- Holds one end of a barbell on top of a post of a weight bench, and catches the bar when a tired lifter pushes it back.
- Datum: centre of the post's top face, 34.9 mm square, steel. The part is fixed there for good.
- Bars are 25 to 30 mm thick and lie across the bench. The underside of the parked bar is within 15 mm of the post's top.
- The rear side catches a bar that arrives up to 80 mm above its seat. The front side rises no more than 60 mm above the seat, so the bar lifts out easily.
- Load: 400 N down on the seat, or the same 400 N on the top edge of the rear side.
- A safety hook swings past the outer side, 21 mm from the post's centre.
- Indoors, with sweat and steel bars rubbing.
- 40,000 a year.

The hard case is 400 N on the rear edge, not the parked bar, which presses straight into the post. I fold one 3.04 mm strip into a floor with two sides leaning out 30°, so the bar slides down to the middle. The rear side stands about 102 mm above the seat and the front about 52 mm.

The rear edge lies 63 mm outside the post, which makes 25 N m. A flat strip would see about 470 MPa. A rib 26 mm wide and 4.5 mm high, running through floor and folds, brings that to about 255 MPa. That suits S355, while S235 would yield. Both sums treat the strip as straight. Inside the fold the rib's crest turns on a radius of only 2.5 mm, which lifts the peak there to about 480 MPa, so even in S355 the crest yields a little at the first full load. The whole section gives way only at about 65 N m, so the side still holds. The folds have a 7 mm inside radius so that the rib can pass through them.

The strip is as wide as the post, 34.9 mm, which clears the hook and leaves an edge to weld. It is blanked, pressed, tumbled, welded on and powder coated. The outer corners are rounded 5 mm in plan.

The part in OpenSCAD (millimetres):

```openscad
// Cradle. Takes bars of 25 to 30 mm.

$fn = 96;

INCH = 25.4;
TUBE = 1.375 * INCH;
STRIP = 3.04;
HALF = TUBE / 2;
CRADLE_FLOOR = 39;
CRADLE_FOLD = 7;
CRADLE_LIP = 64;
CRADLE_TAB = 122;
CRADLE_FLARE = 30;
CRADLE_CORNER = 5;
RIB = 26;
RIB_HEIGHT = 4.5;

eps = 0.01;

// the folds start and end this far from the corners of the path
bend = 90 - CRADLE_FLARE;
fold_radius = CRADLE_FOLD + STRIP;
setback = fold_radius * tan(bend / 2);
floor_y = CRADLE_FLOOR / 2 - setback;

root = RIB / 2;
slope = 2 * atan2(RIB_HEIGHT, RIB / 2);
radius = root / sin(slope) / 2;
outer = radius + STRIP / 2;
inner = radius - STRIP / 2;

// points of an arc, without its last one
function arc(center, r, from, to, steps = 12) = [
    for (i = [0 : steps - 1])
        let (a = from + (to - from) * i / steps)
            center + r * [cos(a), sin(a)]
];

// one face of the rib, from root to root
function rib_edge(root_radius, crest_radius) = concat(
    arc([-root, outer], root_radius, -90, slope - 90),
    arc([0, RIB_HEIGHT - inner], crest_radius, 90 + slope, 90 - slope, 24),
    arc([root, outer], root_radius, -90 - slope, -90),
    [[root, outer - root_radius]]
);

module section() {
    half = HALF + eps; // trimmed to the plan
    polygon(concat(
        [[-half, 0]],
        rib_edge(outer, inner),
        [[half, 0], [half, STRIP]],
        [for (p = rib_edge(inner, outer)) [-p.x, p.y]],
        [[-half, STRIP]]
    ));
}

// A fold and the straight arm that rises from it, on the +y side.
module arm(length) {
    translate([0, floor_y, fold_radius])
        rotate([0, 90, 0])
            rotate_extrude(angle = bend)
                translate([fold_radius, 0])
                    rotate(90)
                        section();

    translate([0, CRADLE_FLOOR / 2, 0])
        rotate([bend, 0, 0])
            translate([0, length, 0])
                rotate([90, 0, 0])
                    linear_extrude(length - setback + eps)
                        section();
}

// A forked strip, with a rib along its middle that stiffens the folds.
module cradle_strip() {
    rotate([90, 0, 0])
        linear_extrude(2 * (floor_y + eps), center = true)
            section();
    mirror([0, 1, 0])
        arm(CRADLE_LIP);
    arm(CRADLE_TAB);
}

reach = sin(CRADLE_FLARE);
plan_length = CRADLE_FLOOR + (CRADLE_LIP + CRADLE_TAB) * reach;
plan_center = (CRADLE_TAB - CRADLE_LIP) * reach / 2;

module plan() {
    translate([0, plan_center, -eps])
        linear_extrude(CRADLE_TAB)
            offset(r = CRADLE_CORNER)
                square([TUBE - 2 * CRADLE_CORNER, plan_length - 2 * CRADLE_CORNER], center = true);
}

module cradle() {
    intersection() {
        cradle_strip();
        plan();
    }
}

cradle();
```
